Air must not leak in under the lid of a robot's suction tank, or the floor stays wet. Design the seal.

- The tank's upper edge is cut flat: 160 × 200 mm outside with 30 mm corners, wall 4 mm. Being moulded, it may be uneven by a few tenths.
- The lid is flat acrylic and reaches 8 mm past the tank all round.
- A centring ring under the lid, 149 × 189 mm outside, stands inside the seal.
- There are no latches. Only a suction of up to 9 kPa presses the lid down.
- The lid may sit up to 1.5 mm off centre.
- The seal stays on the lid when that is lifted. It is splashed with dirty water and must not soak it up.
- One per robot, 200 robots a year.

With no latches, the seal must close under little force at first and then let the suction do the work. Closed-cell foam is soft enough for that and does not soak up dirty water. It is cut as one closed frame from 3 mm sheet, without a joint that could leak, and glued to the lid.

The frame is 8.2 mm wide for a 4 mm wall: 3 mm stand outside the tank and 1.2 mm inside. With the lid 1.5 mm off centre, at least 3.7 mm of the wall is still covered. The opening, 149.6 × 189.6 mm, just clears the centring ring.

At 9 kPa the lid is drawn down with 0.152 × 0.192 × 9,000 = 263 N. On a wall about 656 mm round and 4 mm wide that is 0.1 MPa. I count on 1 mm of squeeze, a third of the thickness, which takes up an edge uneven by tenths. A very soft grade would go further, so the grade needs a trial.

The part in build123d (millimetres):

```python
"""Lid gasket."""

from functools import cache
from build123d import *

TANK_WALL = 4
RECOVERY = (160, 200)
RECOVERY_R = 30
GASKET_T = 3


def recovery_plan(grow, z=0):
    """The recovery tank's section, grown all round."""
    with BuildSketch(Plane.XY.offset(z)) as section:
        RectangleRounded(*[v + 2 * grow for v in RECOVERY], RECOVERY_R + grow)
    return section.sketch


def recovery_ring(outer, inner, t):
    """A flat frame round the recovery tank's section, between two offsets from its outer face."""
    with BuildPart() as ring:
        extrude(recovery_plan(outer), amount=t)
        extrude(recovery_plan(inner), amount=t, mode=Mode.SUBTRACT)
    return ring.part


@cache
def make_lid_gasket():
    return recovery_ring(3, -TANK_WALL - 1.2, GASKET_T)


result = make_lid_gasket()
```
